Inner half of a toy robot's right foot. Datum: floor under the ankle, on the seam; x back, y up, z inboard, mm.

Steel pins from the outer half: ankle, 3 mm, (0, 39), to z 22.5; leg link, 3 mm, (−17, 28.5), to z 8.5, with the link's eye at z 1.3 to 3.7; idler axle, 2 mm, (15.5, 4), to z 13, idler face at z 7.5. The shin's side is at z 20.3, with a 6.2 recess to z 18.1 round the ankle. Outer screw bosses, 4.2, to z 1.2: (−54, 9.5), (13.5, 23.5), (−8.5, 27.6). Gearbox pegs, 3 mm: (−48, 19.5), (9, 15), to z 15. The gearbox itself reaches z 20.1. The sole's tongues top out at y 4.8: at the side to z 21, within x −23 to 4; at the toe, to x −53.6. Your mirrored twin also holds a motor tail at (−6, 14), rim z 21.5, shaft z 22.8. Stay within z 30. 20 N at the floor puts 49 N on the link pin. 100,000 a year.

Nearly everything in the foot is held between two shells, so this half is mostly seats. ABS, 1.6 mm thick, pulled sideways, forms them all in line.

At the ankle an ear of 11.5 mm radius stands outside the shin. Its hub reaches into the shin's recess and gives the pin a longer seat. The ear is hollowed from within against sinking. A flat hollow would leave 2.4 mm under its raised ring, half as much again as the walls; a groove there, 0.8 mm deep, between 15 and 19 mm diameter, leaves 1.6 mm.

Ankle and link pins both come from the other half, and their distance varies with shrinkage. So the ankle seat is round and fixes the half. The link pin's seat is a slot 0.5 mm longer than wide, pointing at the ankle, which only stops the half turning. The screw tubes have 0.3 mm of play for the same reason.

Tubes take the gearbox pegs, and a bearing takes the idler axle. Solid behind its bore, that bearing would be nearly 5 mm thick and would sink the heel's side; a 1.5 mm core from z 13.2 to 18 leaves 1.5 to 1.8 mm round it, and is too narrow for the axle to enter. A rail over the side tongue, with a closed rear end, and a rib at the toe hold the sole down. A rib and a relief for the motor's tail let the mirrored half take the same gearbox.

CAD program (CadQuery, mm):

```python
"""Right foot inner. The origin is on the floor and the seam, 12 mm ahead of the ankle: x here is the brief's x + 12, y and z are the same."""

import math
import cadquery as cq

WALL = 1.6
DRAFT = 1.0  # degrees, ribs and pockets
FINE_DRAFT = 0.6  # bosses and bores
SHUT_DRAFT = 3.5  # edges of windows, where the mould's halves shut on each other
CLEAR_D, BOSS_D, WELL_D, TUBE_D = 2.3, 4.2, 4.2, 6.6
SPIGOT, SEAT = 1.2, 2.6  # a boss enters its tube by SPIGOT; the head bears SEAT behind the tube's mouth
FREE_PLAY = 0.3  # of a boss in its tube, where pins or other bosses set the halves to each other
PEG_D = 3
ANKLE = (12, 39)
STAY_FOOT = (-5, 28.5)
LEG_X = 28.5
FOOT_X = 32
STAY_Z = 1
LINK_GAP = 1.4
PIN_D = 3
POST_D = 5.8
PIN_ROOM, PIN_SLOT = 0.02, 0.5  # of a pin's seat in an inner half; a second pin's seat is so much longer than wide
ANKLE_PIN = 45
LINK_PIN = 12
ANKLE_R, ANKLE_IN, ANKLE_HALF = 11.5, 20.6, 24.8
ANKLE_HUB = 18.4  # the ears' hubs reach so far into the shin, and give the ankle pin its seats
FOOT = [(1.5, 0, 0.018, [(-45.5, 0), (-44.8, 8.5), (-41, 16.5), (-32, 21.8), (0, 23), (25, 22.5), (32.5, 15), (33, 0)]),
        (6.4, -0.055, 0, [(-51.5, 0), (-50.6, 10), (-45.5, 19.5), (-35, 24), (0, 24.6), (26, 24.2), (33.9, 16), (34.5, 0)]),
        (21, -0.02, 0, [(-48, 0), (-47, 9), (-41.5, 18), (-30, 23.2), (0, 24.4), (25.5, 24), (32.5, 15.5), (33, 0)]),
        (28.5, -0.04, -0.06, [(-38, 0), (-37, 8), (-32, 15.5), (-20, 21), (0, 23.8), (25, 23.4), (31.7, 15), (32.2, 0)]),
        (34, -0.1, -0.03, [(-22, 0), (-21.3, 7.5), (-18, 13.5), (-10, 19), (0, 22.8), (24, 22.6), (30.3, 14), (30.8, 0)])]
INSTEP = [(29, -27, -12.6, 10, 10, 2, 0.5, 0, 0.03), (43.5, -21, -15.4, 8.3, 8.3, 1.5, 0.5, 0, -0.04)]
FOOT_SCREWS = [(-42, 9.5), (25.5, 23.5), (3.5, 27.6)]
WELT = [(-10, 5.6), (24, 3.8), (24, 6.2), (-8, 8)]
SOLE = [(-39, 0), (-38.6, 13), (-34, 18.6), (24, 18.6), (28.2, 13.5), (28.6, 0)]
SOLE_Z = 1.5
RAIL = (-11, 16)
SOLE_STOP = RAIL[1] + 0.15
TOE_RAIL = (-41.2, -40.2, 5.2, 9)
MOTOR_AT = (6, 14)
IDLER = (27.5, 4)
MOTOR_FACE = 5.8
CASE_PEGS = [(-36, 19.5), (21, 15)]
CASE_HALF = 15
IDLER_D, IDLER_W, IDLER_Z = 8, 3.5, 4
MOTOR_L = 25
MOTOR_TAIL = 2.3
MOTOR_SHAFT = 38
MOTOR_OUT = 9.4
AXLE_D = 2
IDLER_L = 26


def slope(degrees):
    return math.tan(math.radians(degrees))


def oblong(x0, x1, y0, y1):
    return [(x0, y0), (x1, y0), (x1, y1), (x0, y1)]


def grown(points, by):
    """A polygon with every side moved outward."""
    p = [complex(*q) for q in points]
    turn = math.copysign(1, sum((a.conjugate() * b).imag for a, b in zip(p, p[1:] + p[:1])))
    out = [-1j * turn * (b - a) / abs(b - a) for a, b in zip(p, p[1:] + p[:1])]
    moved = [q + by * (m + n) / (1 + (m.conjugate() * n).real) for q, m, n in zip(p, out[-1:] + out, out)]
    return [(q.real, q.imag) for q in moved]


def prism(points, z0, z1, draft=DRAFT):
    """A polygon, true at z0, that narrows toward z1; a negative draft widens it."""
    levels = [(points, z0), (grown(points, -abs(z1 - z0) * slope(draft)), z1)]
    return cq.Solid.makeLoft([cq.Wire.makePolygon([cq.Vector(x, y, z) for x, y in outline], close=True) for outline, z in levels], True)


def post(at, d, z0, z1, draft=FINE_DRAFT):
    """A round post or hole, of diameter d at z0, that narrows toward z1."""
    high = abs(z1 - z0)
    return cq.Solid.makeCone(d / 2, d / 2 - high * slope(draft), high, cq.Vector(*at, z0), cq.Vector(0, 0, z1 - z0))


def turned(at, profile):
    """A solid of revolution about Z through (diameter, height) steps."""
    points = [(0, profile[0][1]), *((d / 2, z) for d, z in profile), (0, profile[-1][1])]
    return cq.Workplane("XZ").polyline(points).close().revolve(360, (0, 0, 0), (0, 1, 0)).translate((*at, 0)).val()


def slot(at, d, angle, z0, z1, draft):
    """A slot of width d at z0, longer than wide by PIN_SLOT, that narrows toward z1."""
    end = d - 2 * abs(z1 - z0) * slope(draft)
    return (
        cq.Workplane("XY", origin=(*at, z0))
        .slot2D(PIN_SLOT + d, d, angle)
        .workplane(offset=z1 - z0)
        .slot2D(PIN_SLOT + end, end, angle)
        .loft(ruled=True)
        .val()
    )


def eased(points, soft):
    """A curve along a run of facets, each corner eased over about twice soft."""
    poles = [points[0]]
    for a, b, c in zip(points, points[1:], points[2:]):
        poles += [b + (a - b) * min(soft / (a - b).Length, 1 / 3), b, b + (c - b) * min(soft / (c - b).Length, 1 / 3)]
    poles.append(points[-1])
    # the points where the spans of the uniform cubic B-spline on these poles meet
    spans = len(poles) - 3
    through = [poles[0]]
    for i in range(1, spans):
        a, b, c = poles[i:i + 3]
        s, t = min(i, 2), min(spans - i, 2)
        through.append((a + b * s) * (0.5 / (s + 1)) + (b * t + c) * (0.5 / (t + 1)))
    through.append(poles[-1])
    tangents = [(poles[1] - poles[0]) * 3, (poles[-1] - poles[-2]) * 3]
    return cq.Edge.makeSpline(through, tangents=tangents, parameters=[float(i) for i in range(spans + 1)], scale=False)


def hull(rows, creases=None, inset=0.0, soft=1.5):
    """A half body through rows of points, each from seam to seam, smooth between its creases. It reaches a little past the seam.
    With inset: the body that lies so far inside."""
    net = [[cq.Vector(*p) for p in row] for row in rows]
    last, wide = len(net) - 1, len(net[0]) - 1
    origin, outward = {i: net[i][0] for i in (0, last)}, {}
    for i in origin:
        normal = (net[i][wide] - net[i][0]).cross(net[i][wide // 2] - net[i][0]).normalized()
        outward[i] = normal * math.copysign(1, normal.dot(net[i][0] - net[last - i][0]))
    facets = {(i, j): (net[i + 1][j + 1] - net[i][j]).cross(net[i][j + 1] - net[i + 1][j]).normalized() for i in range(last) for j in range(wide)}
    up = math.copysign(1, sum(n.z for n in facets.values()))

    def moved(i, j):
        normals = [facets[k] * up for k in ((i - 1, j - 1), (i - 1, j), (i, j - 1), (i, j)) if k in facets]
        normals += [outward[i]] * 2 if i in outward else []
        shift = cq.Vector(0, 0, 0)
        for _ in range(8 if inset else 0):
            short = [-inset - n.dot(shift) for n in normals]
            for s, n in zip(short, normals):
                shift = shift + n * (s / len(normals))
        p = net[i][j] + shift
        if i in outward:
            p = p - outward[i] * (outward[i].dot(p - origin[i]) + inset)
        return p

    points, below = [[moved(i, j) for j in range(wide + 1)] for i in range(last + 1)], -0.6 - 0.2 * abs(inset)
    for row in points:
        for j, k in ((0, 1), (wide, wide - 1)):
            row[j] = row[j] + (row[k] - row[j]) * ((below - row[j].z) / (row[k].z - row[j].z))
    curves = [eased(row, soft) for row in points]
    stops = [0, *(range(1, last) if creases is None else creases), last]
    skin = []
    for a, b in zip(stops, stops[1:]):
        if b - a == 1:
            skin.append(cq.Face.makeRuledSurface(curves[a], curves[b]))
        else:
            smooth = cq.Solid.makeLoft([cq.Wire.assembleEdges([c]) for c in curves[a:b + 1]])
            skin += [f for f in smooth.Faces() if f.geomType() == "BSPLINE"]
    shut = [cq.Edge.makeLine(c.endPoint(), c.startPoint()) for c in (curves[0], curves[-1])]
    rim = [e for f in skin for e in f.Edges() if abs(e.Center().z - below) < 0.01]
    caps = [cq.Wire.assembleEdges([c, e]) for c, e in zip((curves[0], curves[-1]), shut)]
    caps.append(cq.Wire.combine(rim + shut, 1e-3)[0])
    return cq.Solid.makeSolid(cq.Shell.makeShell(skin + [cq.Face.makeFromWires(w) for w in caps]))


def limb(rows):
    """The points of a limb's half: front, bevel, flank, bevel, back."""
    net = []
    for y, front, back, _, h, fore, aft, rake, fall in rows:
        a, b = min(fore, h / 2), min(aft, h / 2)
        points = [(front, 0), (front + 0.06 * (h - a), h - a), (front + 0.06 * (h - a) + fore, h), (back - 0.05 * (h - b) - aft, h), (back - 0.05 * (h - b), h - b), (back, 0)]
        net.append([(x, y + rake * x + fall * z, z) for x, z in points])
    return net


def bore(at):
    """Socket, clearance hole and well for the head."""
    d = BOSS_D + FREE_PLAY
    return turned(at, [(d + 0.4, -0.1), (d + 0.05, 0.3), (d, SPIGOT), (CLEAR_D, SPIGOT), (CLEAR_D - 0.05, SEAT),
                       (WELL_D, SEAT), (WELL_D + 80 * slope(FINE_DRAFT), SEAT + 40)])


def socket(at, d, z, deep):
    """A seat for a pin, with its lead-in; it is true at its bottom."""
    return turned(at, [(d + 0.8, z - 0.1), (d + 2 * (deep - 0.3) * slope(FINE_DRAFT), z + 0.3), (d, z + deep)])


def fins(at, z, x=3.4, y=0.5):
    """A rib across a boss or a wall, which keeps its neighbour in its plane."""
    return prism(oblong(at[0] - x, at[0] + x, at[1] - y, at[1] + y), z, 30, -FINE_DRAFT)


def link_seat(at, link, cored, pivot):
    """A slot that points at the pivot's pin: it clocks the half, and takes up the scatter of their distance."""
    z, end, line = link + LINK_GAP, link + LINK_PIN / 2, math.degrees(math.atan2(pivot[1] - at[1], pivot[0] - at[0]))
    return [
        slot(at, PIN_D + PIN_ROOM, line, end + 0.2, z - 0.1, -FINE_DRAFT),
        slot(at, PIN_D + 0.8, line, z - 0.1, z + 0.4, 45),
        post(at, 2.2, z + 1, cored),
    ]


def upright(plan, y0, y1):
    """A way through a floor or a roof, from a half plan (back, out)."""
    points = [(plan[0][0] - 0.1, -2), *plan[1:-1], (plan[-1][0] + 0.1, -2)]
    return cq.Workplane("XZ", origin=(0, y0, 0)).polyline(points).close().extrude(y0 - y1).val()


rows = [[(x, y + rake * x + fall * z, z) for x, z in plan] for y, rake, fall, plan in FOOT]
link, idler, tail = FOOT_X - LEG_X - STAY_Z, IDLER_Z + IDLER_W + 0.3, MOTOR_SHAFT - MOTOR_OUT - MOTOR_FACE
rail = [(RAIL[0], 5), (SOLE_STOP, 5), (SOLE_STOP, SOLE_Z), (SOLE_STOP + 1.2, SOLE_Z), (SOLE_STOP + 1.2, 6.2), (RAIL[0], 6.2)]  # its closed end keeps the sole off the idlers

room = hull(rows, (1, 2), WALL, 8).fuse(
    prism([(-24.4, 27), (-15.4, 27), (-16.7, 41.8), (-19.9, 41.8)], -1, 6.4, 2),
    upright(SOLE, 0, 5.5),
    post(IDLER, IDLER_D + 0.5, idler + 0.1, -1, -SHUT_DRAFT),
).clean()
room = room.fuse(upright([(-12.6, 0), (-12, 11.5), (-2.8, ANKLE_IN), (21.4, ANKLE_IN), (26.2, 13.5), (27, 0)], 27.5, 46)).clean()
inside = [post(at, TUBE_D, 0, 40, -FINE_DRAFT) for at in FOOT_SCREWS]
inside += [post(at, 5.6, CASE_HALF - 3, 30, -DRAFT) for at in CASE_PEGS] + [post(IDLER, 4.6, idler, 30, -DRAFT)]
inside += [prism(rail, 20.2, 30, -DRAFT), prism(oblong(*TOE_RAIL), -2, 30, -FINE_DRAFT), post(ANKLE, 2 * ANKLE_R + 0.3, ANKLE_IN, 30, -DRAFT)]
inside += [fins(MOTOR_AT, MOTOR_L + MOTOR_TAIL - MOTOR_FACE + 0.2, 5)]  # bears on the rim of the motor's tail, and keeps it in its cradle
inside += [post(STAY_FOOT, POST_D, link + LINK_GAP, 30, -FINE_DRAFT)]  # carries one end of the link's pin
room = room.cut(*inside).clean()

pocket = (
    post(ANKLE, 2 * (ANKLE_R - WALL), ANKLE_IN - 1, ANKLE_HALF - 2.2, DRAFT)
    .fuse(post(ANKLE, 19, ANKLE_HALF - 2.3, ANKLE_HALF + 0.2 - WALL, DRAFT))  # makes a groove under the ear's raised ring
    .cut(post(ANKLE, 5.6, ANKLE_HUB, 30, -DRAFT), post(ANKLE, 15, ANKLE_HALF - 2.2, 30, -DRAFT))
    .clean()
)

half = hull(rows, (1, 2), 0, 8).fuse(
    hull(limb(INSTEP), soft=0.8),
    hull(rows[:3], None, -0.6, 8).intersect(prism(WELT, 21, 27, 2)),
).clean()
half = half.cut(room).clean()
half = half.cut(cq.Solid.makeBox(200, 200, 50, cq.Vector(-100, -100, -50)))  # ends at the seam
half = half.fuse(
    turned(ANKLE, [(2 * ANKLE_R, ANKLE_IN), (2 * ANKLE_R - 0.3, ANKLE_HALF - 1.4), (2 * ANKLE_R - 3, ANKLE_HALF + 0.2), (14, ANKLE_HALF + 0.2), (12, ANKLE_HALF - 0.8)])
).clean()
half = half.fuse(post(ANKLE, 5.6, ANKLE_HUB, ANKLE_IN + 0.5, -DRAFT)).clean()
half = half.cut(pocket).clean()

holes = [socket(at, PEG_D + 0.1, CASE_HALF - 3, 3.1) for at in CASE_PEGS] + [socket(IDLER, AXLE_D + 0.05, idler, IDLER_L / 2 + 0.2 - idler)]
holes += [socket(ANKLE, PIN_D + PIN_ROOM, ANKLE_HUB, ANKLE_PIN / 2 + 0.2 - ANKLE_HUB), *link_seat(STAY_FOOT, link, 19, ANKLE)]
holes += [post(MOTOR_AT, 4.4, 20, tail + 0.6)]  # clears the motor's shaft
holes += [post(at, 2.6, CASE_HALF - 1, end) for at, end in zip(CASE_PEGS, (17.4, 22))] + [post(IDLER, 1.5, idler + 5, 18)]  # the last cores the idler's bearing behind its bore
half = half.cut(*[bore(at) for at in FOOT_SCREWS], *holes).clean()

result = cq.Workplane(obj=half)
```
